- Locks a motor's rear shaft in a prosthetic hand when the current is off; an electromagnet below pulls it free.
- Datum: its pivot axis. Forward is toward the lock disc.
- Pivot: a 2 mm pin, 6 mm long, in an iron post 3.04 mm thick that reaches 2.0 mm forward and 2.2 mm behind.
- Lock disc: 0.61 mm thick, 24.5 mm forward, above the pawl. Rim 3.1 mm and tooth root 4.0 mm over the axis; its gaps suit a tooth about 3 mm wide.
- Magnet poles: 7.4 to 10.4 and 19.8 to 26.8 mm forward. The nearer one stops the pawl after 3.5°.
- Spring: 1.8 mm outside, pushing up with 0.3 N, 5.3 mm forward; its top end sits 0.1 mm over the axis.
- Hand release: a 2.4 mm stem, centred 1.1 mm over the axis, slides toward the pivot from 27 mm forward and must free the disc.
- Side load on the tooth: 1.7 N.
- 150 a year.

One piece serves as armature and lock, so it must be magnetic: ferritic stainless 430. Tooth, ramp and fork lie in different planes, and it is milled.

The beam is 1.8 mm high and 3.04 mm wide. At the rear it widens to 6 mm and forks over the post with 0.08 mm on each side. The 1.7 N acts 24.5 mm from the pivot, and this wide fork keeps the tooth from swinging sideways.

The tooth is 1.6 mm long, so it covers the 0.61 mm disc with about 0.5 mm to spare on each side. It rests on the disc's root and is 0.9 mm deep in the gap. A swing of 3.5° moves it 24.5 × tan 3.5° = 1.5 mm, which leaves 0.6 mm clear.

A 60° ramp on the nose turns the stem's push into a downward swing. The spring sits in a shallow drilled seat.

The model, in build123d:

```python
"""Pawl. Armature and pawl in one, forked over the core's post. Its spring presses the tooth onto the disc's root; the release button runs up the ramp on its nose.
The pivot's axis runs along z, through x = -9.2 and y = 17.7; forward is -x, and up is +y."""

import math
from build123d import *

GEAR_UP = 14
MODULE = 0.4
PINION_TEETH = 15
GEAR_TEETH = 53
MOTOR_UP = GEAR_UP + MODULE * (PINION_TEETH + GEAR_TEETH) / 2
PLAY = 0.03
DISC_ROOT_D = 11.8
IRON_T = 3.04
SHOE_X = -36
PIVOT, PIVOT_PIN, PIVOT_R = (-9.2, 17.7), (2, 6), 2
PAWL_UNDER = 17.3
PAWL_H = 1.8
PAWL_TOOTH_X = (-34.5, -32.9)
PAWL_NOSE, PAWL_RAMP, PAWL_BLEND_R = 0.2, 60, 1.25  # height of the nose, slope of the ramp over it, and inside corners
PAWL_FORK_X, PAWL_SLOT_X, PAWL_SLOT_PLAY = -16, -11.8, 0.08
PAWL_SPRING_X, PAWL_SPRING_SEAT_D, PAWL_SPRING_UP = -14.5, 1.9, (11.5, 17.8)  # its seats in core and pawl


def polar(length, angle, start=(0, 0)):
    return (start[0] + length * math.cos(math.radians(angle)), start[1] + length * math.sin(math.radians(angle)))


def heading(a, b):
    return math.degrees(math.atan2(b[1] - a[1], b[0] - a[0]))


def belt(*wheels):
    """The face inside a belt that runs anticlockwise round wheels (x, y, r). One of negative r presses in from outside."""
    runs = []
    for (*a, ra), (*b, rb) in zip(wheels, wheels[1:] + wheels[:1]):
        out = heading(a, b) - math.degrees(math.acos(round((ra - rb) / math.dist(a, b), 9)))
        runs.append((polar(ra, out, a), polar(rb, out, b), out))
    edges = []
    for (_, start, before), (end, onward, after), (*centre, r) in zip(runs[-1:] + runs, runs, wheels):
        wrap = (after - before) % 360 if r > 0 else -((before - after) % 360)
        if math.dist(start, end) > 1e-4:
            edges.append(Edge.make_three_point_arc(start, polar(r, before + wrap / 2, centre), end))
        if math.dist(end, onward) > 1e-4:
            edges.append(Edge.make_line(end, onward))
    return Face(Wire(edges))


def outline(*corners):
    """The face of a polygon, anticlockwise, with corners (x, y) or (x, y, radius)."""
    wheels = []
    for before, (x, y, *r), after in zip(corners[-1:] + corners, corners, corners[1:] + corners[:1]):
        way = heading(before, (x, y))
        turn = (heading((x, y), after) - way + 180) % 360 - 180
        r = math.copysign(sum(r), turn)
        wheels.append((*polar(r / math.cos(math.radians(turn / 2)), way + 90 + turn / 2, (x, y)), r))
    return belt(*wheels)


def box(x0, x1, y0, y1):
    return outline((x0, y0), (x1, y0), (x1, y1), (x0, y1))


CUT = Mode.SUBTRACT


def layer(sketch, z0, z1, mode=Mode.ADD, on=Plane.XY):
    extrude(on.offset(z0) * sketch, amount=z1 - z0, dir=on.z_dir, mode=mode)


def spun(profile, at=(0, 0), mode=Mode.ADD, on=Plane.XY):
    """A turned shape of corners (diameter, z), about an axis through at."""
    side = Plane(origin=on.from_local_coords(at), x_dir=on.x_dir, z_dir=-on.y_dir)
    revolve(Face(Wire.make_polygon([side.from_local_coords((d / 2, z)) for d, z in profile])), Axis(side.origin, on.z_dir), mode=mode)


def hole(d, at, mouth, end, lead=0, point=0, on=Plane.XY):
    """A hole from mouth to end, with a 45 degree lead-in or countersink, and the point of a drill of that diameter."""
    way = math.copysign(1, end - mouth)
    start = [(d + 2 * lead, mouth), (d, mouth + way * lead)] if lead else [(d, mouth)]
    floor = [(point, end)] if 0 < point < d else []
    spun([(0, mouth), *start, (d, end), *floor, (0, end + way * 0.3 * point)], at, CUT, on)


PAWL_TIP = MOTOR_UP - DISC_ROOT_D / 2
RAMP_FOOT = (SHOE_X, PAWL_UNDER + PAWL_NOSE)
PAWL_PLAN = Plane(origin=(0, 0, IRON_T / 2), x_dir=(1, 0, 0), z_dir=(0, 1, 0))

(front, back), (nose, foot), top, r, wide = PAWL_TOOTH_X, RAMP_FOOT, PAWL_UNDER + PAWL_H, PAWL_BLEND_R, PIVOT_PIN[1] / 2
blends = [(PIVOT[0] - math.sqrt((PIVOT_R + r) ** 2 - (up - PIVOT[1]) ** 2), up, -r) for up in (PAWL_UNDER - r, top + r)]
ramp_top = foot + (front - nose) * math.tan(math.radians(PAWL_RAMP))
side = belt((nose, PAWL_UNDER, 0), blends[0], (*PIVOT, PIVOT_R), blends[1], (back + r, top + r, -r), (back, PAWL_TIP, 0), (front, PAWL_TIP, 0), (front, ramp_top, 0), (nose, foot, 0))
with BuildPart() as pawl:
    layer(side, IRON_T / 2 - wide, IRON_T / 2 + wide)
    for face, way in ((0, -1), (IRON_T, 1)):
        layer(box(nose - 1, PAWL_FORK_X, PAWL_UNDER - 1, PAWL_TIP + 1), face, face + way * wide, CUT)
    layer(box(PAWL_SLOT_X, 0, 0, PAWL_TIP), -PAWL_SLOT_PLAY, IRON_T + PAWL_SLOT_PLAY, CUT)
    hole(PIVOT_PIN[0] + PLAY, PIVOT, IRON_T / 2 - wide, IRON_T / 2 + wide)
    hole(PAWL_SPRING_SEAT_D, (PAWL_SPRING_X, 0), PAWL_UNDER, PAWL_SPRING_UP[1], point=PAWL_SPRING_SEAT_D, on=PAWL_PLAN)

result = pawl.part
```
